The hand-moved table of a grinder, with its load, weighs about 90 kg. This part clamps to the table's front and ends its stroke against a fixed block: first softly, then dead.

Datum: x out from the table's front face, z up from its top.
- A T-slot runs along y at z -17. Its T-nut has two M5 threads 16 apart in y, from x -2 to -10.
- The fixed block lies on this part's +y side. Its face spans x 1 to 30 and reaches up to z 1.
- Dead stop: an M6x1 set screw, 45 long, adjustable and locked from above by a brass-tipped M5 x 10 cap screw.
- Soft stop: a sprung plunger with a 9.9 head and a 5 mm stem. From the spring's seat to its nose is 49 mm, and a clip on the stem holds it 4 mm behind that seat. It must stand 8 mm beyond the dead stop and is pushed back with up to 92 N.
- Hand push on the dead stop: 130 N.
- Abrasive dust. 60 a year.

Both stops have to meet one block face only 29 mm deep, so they lie side by side: the M6 screw at 10 mm from the table and the plunger at 23. That leaves 5 mm of steel between their holes.

The body is milled from C45 bar, 32 x 42 x 26, and blackened. C45 holds the stop screw's thread under repeated knocks.

The plunger's 10 mm bore is 38 deep and leaves a 4 mm rear wall for the spring, with a 5.2 hole for the stem. The 49 mm plunger then stands 11 out. With the stop screw 3 out, the soft travel is the 8 mm asked for.

The two M5 clamp screws lie low, level with the T-slot, in 10 mm counterbores that pass under the plunger. Their heads seat 12 mm from the table, so 20 mm screws reach 6 mm into the nut's thread. The M5 locking hole comes straight down on the stop screw.

The part in build123d (millimetres):

```python
"""Left dog. Its z is 0 at the top of the body, 2 above the table's top; y is 0 at its middle."""

import math
from dataclasses import dataclass
from functools import cache
from build123d import *

X, Y, Z, ORIGIN = Vector(1, 0, 0), Vector(0, 1, 0), Vector(0, 0, 1), (0, 0, 0)
CUT = Mode.SUBTRACT
DOG_SIZE = (32, 42, 26)
DOG_SCREW_OUT = 3
DOG_TOP = 2
DOG_SLOT_Z = -17
DOG_PITCH = 16
DOG_STOP_X = 10
PLUNGER_X = 23
DOG_STOP_Z = -7


def facing(place, way):
    """A frame at place whose z points along way."""
    way = Vector(way)
    return Plane(origin=place, x_dir=Y if abs(way.X) > 0.5 else X, z_dir=way).location


def block(xs, ys, zs, mode=Mode.ADD, r=0):
    """A box between the given limits; r rounds its upright edges."""
    with BuildSketch(Plane.XY.offset(min(zs))) as plan:
        with Locations((sum(xs) / 2, sum(ys) / 2)):
            Rectangle(abs(xs[1] - xs[0]), abs(ys[1] - ys[0]))
        if r:
            fillet(plan.vertices(), r)
    extrude(plan.sketch, abs(zs[1] - zs[0]), dir=Z, mode=mode)


def figure(plane, outline):
    """A sketch through corners of (u, v), or (u, v, size): a positive size rounds the corner, a negative one chamfers it."""
    with BuildSketch(plane) as section:
        with BuildLine():
            Polyline([p[:2] for p in outline], close=True)
        make_face()
        for u, v, size in (p for p in outline if len(p) == 3 and p[2]):
            corner = section.vertices().sort_by_distance((u, v, 0))[0]
            if size > 0:
                fillet(corner, size)
            else:
                chamfer(corner, -size)
    return section.sketch


def turned(profile, at=ORIGIN, way=Z, mode=Mode.ADD, arc=(0, 360)):
    """A closed outline of (r, z) revolved about way."""
    frame = Plane(facing(at, way) * Rot(0, 0, arc[0]))
    revolve(figure(Plane(frame.origin, frame.x_dir, -frame.y_dir), profile), Axis(frame.origin, frame.z_dir), arc[1] - arc[0], mode=mode)


def stepped(start, steps, bore=0, **where):
    """A shaft from start through steps of (diameter, end)."""
    profile, z = [(bore / 2, start)], start
    for d, end in steps:
        profile += [(d / 2, z), (d / 2, end)]
        z = end
    turned([*profile, (bore / 2, z)], **where)


def boss(d, places, way, length, mode=Mode.ADD):
    with Locations(*[facing(p, way) for p in places]):
        Cylinder(d / 2, length, align=(Align.CENTER, Align.CENTER, Align.MIN), mode=mode)


def drill(d, places, way, depth):
    boss(d, places, way, depth, CUT)


def hexagon(flats, place, way, length, mode=Mode.ADD):
    with BuildSketch(Plane(facing(place, way))) as section:
        RegularPolygon(flats / 2, 6, major_radius=False)
    extrude(section.sketch, length, dir=way, mode=mode)


def both(half, middle=0):
    return middle - half, middle + half


CAP_HEAD = {3: (5.5, 2.5), 4: (7, 3), 5: (8.5, 4), 6: (10, 5), 8: (13, 6), 10: (16, 8)}  # head, key
CLEARANCE = {3: 3.4, 3.5: 4, 4: 4.5, 5: 5.5, 6: 6.6, 8: 9, 10: 11, 12: 13.5}
HEXAGON = {4: (7, 3.2, 2.8), 5: (8, 4.7, 3.5), 6: (10, 5.2, 4), 8: (13, 6.8, 5.3), 10: (16, 8.4, 6.4), 12: (18, 10.8, 7.5), 16: (24, 14.8, 10)}  # flats, nut, head
ROUND_HEAD = {3: (5.6, 2.4), 3.5: (6.6, 2.9), 4: (8, 3.1), 5: (9.5, 2.75), 6: (10.5, 3.3), 8: (14, 4.4)}


@cache
def make_screw(kind, d, length):
    with BuildPart() as screw:
        if kind == "TAPPING":
            turned([(0, 0), (d / 2, 0), (d / 2, 0.8 * d - length), (0.35, -length), (0, -length)])
        else:
            turned([(0, 0), (d / 2, 0), (d / 2, 0.5 - length), (d / 2 - 0.5, -length), (0, -length)])
        if kind == "ISO4762":
            head, key = CAP_HEAD[d]
            turned([(0, 0), (head / 2, 0), (head / 2, 0.9 * d), (0.45 * head, d), (0, d)])
            hexagon(key, (0, 0, d), -Z, 0.55 * d, CUT)
        elif kind == "ISO4017":
            hexagon(HEXAGON[d][0], ORIGIN, Z, HEXAGON[d][2])
        elif kind == "ISO4026":
            hexagon(d / 2, ORIGIN, -Z, 0.5 * d, CUT)
        else:
            head, high = ROUND_HEAD[d]
            rim = (0.15 if kind == "ISO7380" else 0.45) * high
            turned([(0, 0), (head / 2, 0), (head / 2, rim), (0.38 * head, (rim + 2 * high) / 3), (0.22 * head, high), (0, high)])
            hexagon(0.6 * d, (0, 0, high), -Z, 0.6 * high, CUT)
    return screw.part


@dataclass
class Screws:
    """A pattern of like screws: places are under the heads, way is where the shanks point."""
    kind: str
    d: float
    length: float
    places: list
    way: Vector

    def moved(self, frame):
        """The same screws as seen from another frame."""
        return Screws(self.kind, self.d, self.length, [(frame * Pos(p)).position for p in self.places], (frame * Pos(self.way)).position - frame.position)

    @property
    def hole(self):
        return CLEARANCE[self.d]

    @property
    def counterbore(self):
        return math.ceil(CAP_HEAD[self.d][0] + 1)

    @property
    def tips(self):
        return [Vector(p) + self.way * self.length for p in self.places]

    def clear(self, sink=0, depth=None, corner=0):
        drill(self.hole, self.places, self.way, depth or self.length)
        for place in self.places if sink else ():
            turned([(0, 0), (self.counterbore / 2, 0, corner), (self.counterbore / 2, sink), (0, sink)], place, -self.way, CUT)

    def tap(self, beyond=3):
        drill(round(0.77 * self.d, 1) if self.kind == "TAPPING" else self.d, self.places, self.way, self.length + beyond)

    def at(self, frame=Location()):
        return [frame * facing(p, -self.way) * make_screw(self.kind, self.d, self.length) for p in self.places]

    def under(self, frame, grip, piece):
        """A nut or washer on each shank, grip from the head."""
        return [frame * facing(Vector(p) + self.way * grip, self.way) * piece for p in self.places]

    @property
    def name(self):
        return f"{self.kind} {'' if self.kind == 'TAPPING' else 'M'}{self.d:g}x{self.length:g}"


CAP = "ISO4762"
SET = "ISO4026"
DOG_SCREWS = Screws(CAP, 5, 20, [(12, y, DOG_SLOT_Z - DOG_TOP) for y in both(DOG_PITCH / 2)], -X)
DOG_LOCK = Screws(CAP, 5, 10, [(DOG_STOP_X, 0, DOG_STOP_Z + 13)], -Z)  # keeps the stop screw as it is set
DOG_STOPS = [Screws(SET, 6, 45, [(DOG_STOP_X, side * (45 - DOG_SIZE[1] / 2 - DOG_SCREW_OUT), DOG_STOP_Z)], -side * Y) for side in (1, -1)]
PLUNGER_D = 10
PLUNGER_STEM = 5
PLUNGER_PLAY = 0.1
DOG_WALL = 4
PLUNGER_SEATS = [facing(Vector(PLUNGER_X, 0, DOG_STOP_Z) + stop.way * (DOG_WALL - DOG_SIZE[1] / 2), stop.way) for stop in DOG_STOPS]
stop = DOG_STOPS[1]
seat = PLUNGER_SEATS[1]

width, length, height = DOG_SIZE
with BuildPart() as body:
    block((0, width), both(length / 2), (-height, 0), r=2)
    DOG_SCREWS.clear(sink=width)
    stop.tap()
    DOG_LOCK.tap()
    stepped(-DOG_WALL, [(PLUNGER_STEM + 2 * PLUNGER_PLAY, 0), (PLUNGER_D, length)], at=seat.position, way=stop.way, mode=CUT)

result = body.part
```
